- Carries a coping saw's blade holder and turns with it, free or locked in steps of 45 degrees.
- Datum: the lock's plane, square to the blade's line. "Out" is away from mid-blade.
- Barrel: bore 12 mm, mouth 12.8 out. A thrust bearing with a 6 mm bore supports the sleeve 8.9 in.
- Blade holder: 5.93 mm, sliding through. A 2.5 mm key pin crosses both, 5.5 in, square to the lock's axis.
- A nut with a pilot 8.46 across and 6 long centres in the outer end and bears on it.
- A fixed 2.5 mm pin, 4.3 out, reaches to 4.7 from the axis and must keep the sleeve in without taking the blade's pull.
- Lock stem: 90 degree cone with a 1 mm flat point that stops 4.57 from the axis.
- Loads: 375 N of blade pull; up to 2,150 N between nut and key pin; 3 N m on the lock.
- Greased, in damp and dusty air. 2,000 a year.

Four features share a length of 22.2 mm, so their spacing decides the shape. The lock needs eight countersunk seats around one circle. At 3.8 mm across they leave about 1.3 mm of metal between neighbours, and their drilled floors stay 0.9 mm from the 6.1 mm bore.

Next comes the groove for the fixed pin, 3.5 mm wide and 9 across at its floor. The 2.5 mm pin has 0.5 mm on each side, so the thrust bearing always takes the pull. Behind the groove lies the pilot bore, 8.5 across and 6.3 deep. The key pin's hole is at the other end, 0.01 mm undersize for a press fit.

Lock and key pin load small areas, so the material is stainless 420, tempered to a yield of 600 MPa, which also resists damp. The sleeve is turned from bar, then drilled in an indexing jig and passivated. The outside is 0.07 mm under the bore for running play, and the outer end stands 0.5 mm proud of the barrel.

The model, in CadQuery:

```python
"""Index sleeve. Along z from the lock seats. Knob or handle bears on its outer end, and its inner end on the thrust bearing."""

from math import radians, tan
import cadquery as cq

BREAK = 0.3
PRESS = 0.01  # a dowel's hole is this much undersize
BARREL_IN = -19.2
BARREL_OUT = 12.8
BORE_D, PLAY, LIP = 12, 0.07, 1  # LIP: the wall at the barrel's inner end; a ball bearing, RADIAL_H long, sits behind it
RADIAL_H = 3
END_PLAY = 0.2
WASHER_H = 1.6
THRUST_H = 4.5
RETAINER_Y = 4.3
SLEEVE_PROUD, SLEEVE_BORE, NECK_GROOVE_D, NECK_GROOVE_W = 0.5, 6.1, 9, 3.5  # the groove clears its pin, so that the thrust bearing takes the pull
PILOT_D = 8.5
PILOT_DEPTH = 6.3
LOCK_SEATS, LOCK_D = 8, 3.8  # countersunk at 90 degrees
LOCK_HOLE_D, LOCK_DEPTH, DRILL_POINT = 1.5, 1.6, 118  # room for the stem's point
KEY_Y = -5.5
KEY_D = 2.5
NOSE_FLOOR = BARREL_IN + LIP
BORE_FLOOR = NOSE_FLOOR + RADIAL_H + END_PLAY
SLEEVE_Y = BORE_FLOOR + WASHER_H + THRUST_H
KNOB_Y = BARREL_OUT + SLEEVE_PROUD
SLEEVE_R = (BORE_D - PLAY) / 2
CONE = 1 / tan(radians(DRILL_POINT / 2))
LOCK_FLOOR = SLEEVE_R - LOCK_D / 2

sleeve = (
    cq.Workplane("XY", origin=(0, 0, SLEEVE_Y))
    .circle(SLEEVE_R)
    .extrude(KNOB_Y - SLEEVE_Y)
    .edges("%CIRCLE")
    .chamfer(BREAK)
    .faces(">Z")
    .workplane(origin=(0, 0, KNOB_Y))
    .cboreHole(SLEEVE_BORE, PILOT_D, PILOT_DEPTH)
    .faces(">Z")
    .edges(cq.selectors.RadiusNthSelector(0))
    .chamfer(BREAK)
)

# groove for the retaining pin
groove = (
    cq.Workplane("XY", origin=(0, 0, RETAINER_Y - NECK_GROOVE_W / 2))
    .circle(BORE_D)
    .circle(NECK_GROOVE_D / 2)
    .extrude(NECK_GROOVE_W)
)
sleeve = sleeve.cut(groove)

# for the key pin
key_hole = cq.Workplane("XZ").center(0, KEY_Y).circle((KEY_D - PRESS) / 2).extrude(BORE_D, both=True)
sleeve = sleeve.cut(key_hole)

r, floor = LOCK_HOLE_D / 2, SLEEVE_R - LOCK_DEPTH
seat = (
    cq.Workplane("XY")
    .polyline([
        (floor - r * CONE, 0),
        (floor, r),
        (LOCK_FLOOR + r, r),
        (LOCK_FLOOR + LOCK_D, LOCK_D),
        (LOCK_FLOOR + LOCK_D, 0),
    ])
    .close()
    .revolve(360, (0, 0, 0), (1, 0, 0))
)
for i in range(LOCK_SEATS):
    sleeve = sleeve.cut(seat.rotate((0, 0, 0), (0, 0, 1), i * 360 / LOCK_SEATS))

result = sleeve
```
